- Closes the open side of a toy car's tail cap, once motor, wires and contacts are in. It stays shut for good.
- Datum: the motor's axis at the cap's middle; x to the tail, y up. The opening's rim lies in one plane.
- The cap's walls reach from x -10 to 10.2. They are 8.9 mm above and below the axis in front, and 12.95 mm behind x -5.6.
- Two contacts, 4.3 mm wide, end just inside the rim at x 0, from 11.3 to 15.5 mm above and below the axis. They mustn't slide out.
- Connectors slide on over them from this side, with rails 5.25 mm to either side of x 0 and faces 15.55 mm from the axis.
- The gearbox's rear wall, from x -8.3 to -7, has an opening that ends 1.3 mm outside the cover's inner face. The cap must not pull out through it; a catch on the cap's other side shares a 60 N pull.
- 50,000 a year.

The cover is a flat ABS plate, 1.2 mm thick, of the same plastic as the cap so that the two can be welded. Ridges 0.5 mm wide and 0.3 mm high follow the cap's walls and melt in an ultrasonic weld. That closes the cap without screws, which would find no room beside the motor.

Its outline follows the walls, then runs out above and below into two tongues. They are 7.2 mm wide: broad enough to stop the contacts behind them, and narrow enough to pass between a connector's rails. They end 15.2 mm from the axis, below the face that the connector slides on.

Two pins of 1.5 mm, 2.5 mm long, hold the plate in place while it is welded.

At the front a lug 10 mm wide reaches 2.5 mm out from the plate's inner face, inside the gearbox's rear wall, and overlaps it by 1.2 mm. Its share of the pull, 30 N over 10 x 1.3 mm, is 2.3 MPa in shear. The pull acts at the middle of the overlap, 0.7 mm outside the plate, and so bends the lug's root by 21 N mm, or 7.5 MPa. The plate behind the lug is loaded most: 30 N at 1.3 mm from its middle bends it by 16 MPa over the lug's width, and tension adds 2.5 MPa. ABS yields at about 40 MPa, so both hold. All features draw straight, so a two-plate mould is enough.

The model, in build123d:

```python
"""Tail cover. Its inner face lies at z = 0. Its tongues keep the contacts on their sockets."""

import math
from build123d import *

DRAFT = 0.6
WELD_RIDGE = (0.5, 0.3)  # wide, high: the energy director of an ultrasonic weld
STRIP = 0.3
PLUG_KEY = 4.05
MOTOR_FLATS = 15.1
TAIL_FROM = -10
TAIL_TO = 10.2
TAIL_WALL = 1.35
TAIL_LUG = (1.5, 10, 12.8)  # long, high, out to
TAIL_POSTS = (2.6, 5.6)
TAIL_PLATE = (11.6, 15.5)
TAIL_SEAM, TAIL_COVER, TAIL_PIN, TAIL_PIN_AT = -10.3, 1.2, (1.5, 2.5), (-3.9, 9.9)  # the far side is open for the motor and its wires, and a cover closes it


def facing(normal, at=(0, 0, 0), across=None):
    return Plane(at, x_dir=across, z_dir=normal)


def outline(plane, points):
    """A polygon; a point's third number rounds that corner."""
    with BuildSketch(plane) as sketch:
        Polygon(*(point[:2] for point in points), align=None)
        for x, y, radius in (point for point in points if len(point) == 3):
            fillet(sketch.vertices().sort_by_distance((x, y, 0))[0], radius)
    return sketch.sketch


def patch(plane, xs, ys, radius=0):
    return outline(plane, [(x, y, radius) if radius else (x, y) for x, y in ((xs[0], ys[0]), (xs[1], ys[0]), (xs[1], ys[1]), (xs[0], ys[1]))])


def about(half):
    return -half, half


def drafted(sketch, height, angle=DRAFT):
    """The sketch drawn out along its normal (back, if the height is negative), with walls that lean in as they go."""
    solids = []
    for face in sketch.faces():
        way = face.normal_at() * math.copysign(1, height)
        prism = Solid.extrude(face, way * abs(height))
        walls = [wall for wall in prism.faces() if abs(wall.normal_at().dot(way)) < 0.01]
        solids.append(prism.draft(walls, Plane(face.center(), z_dir=way), angle) if angle else prism)
    return solids


def turned(plane, profile):
    """A profile of (radius, height) turned about the plane's normal."""
    with BuildPart() as body:
        revolve(outline(Plane.XZ, profile), Axis.Z)
    return plane * body.part.solid()


def weld_ridges(plane, paths):
    """Energy directors along paths in the plane, as they are moulded."""
    half, high = WELD_RIDGE[0] / 2, WELD_RIDGE[1]
    runs = [(plane.from_local_coords(a), plane.from_local_coords(b)) for path in paths for a, b in zip(path, path[1:])]
    return [ridge for a, b in runs for ridge in drafted(outline(facing(b - a, a, plane.z_dir.cross(b - a)), [(-half, 0), (half, 0), (0, high)]), (b - a).length, 0)]


def both_sides(half):
    """A whole outline from its half at +y."""
    return half + [(x, -y, *radius) for x, y, *radius in half[::-1]]


(low, high), (pin, long), wall = TAIL_PLATE, TAIL_PIN, TAIL_WALL / 2
flat, post, deck, key, front = MOTOR_FLATS / 2 + TAIL_WALL - 0.15, 0.1 - TAIL_POSTS[1], low + 1, PLUG_KEY - 0.45, TAIL_FROM + 0.1
seams = [[(front + 0.2, flat - 0.45), (post + 0.4, flat - 0.45), (post + 0.4, low + 0.6), (-TAIL_POSTS[0], low + 0.6)],
         [(TAIL_POSTS[0], low + 0.6), (TAIL_TO - wall - 0.5, low + 0.6), (TAIL_TO - wall, low), (TAIL_TO - wall, 0)]]
with BuildPart() as cover:
    extrude(outline(Plane.XY, both_sides([(front, flat), (post, flat), (post, deck), (-key, deck), (-key, high - STRIP), (key, high - STRIP), (key, deck), (TAIL_TO - 0.1, deck, 0.8)])), -TAIL_COVER)
    extrude(patch(Plane.XY, (front, TAIL_FROM + TAIL_LUG[0] - 0.1), about(TAIL_LUG[1] / 2)), -TAIL_LUG[2] - TAIL_SEAM)
    for up in (1, -1):
        add(turned(facing((0, 0, 1), (TAIL_PIN_AT[0], up * TAIL_PIN_AT[1], 0)), [(0, 0), (pin / 2, 0), (pin / 2, long - 0.3), (pin / 2 - 0.3, long), (0, long)]))
        add(weld_ridges(Plane.XY, [[(x, up * y) for x, y in seam] for seam in seams]))

result = cover.part
```
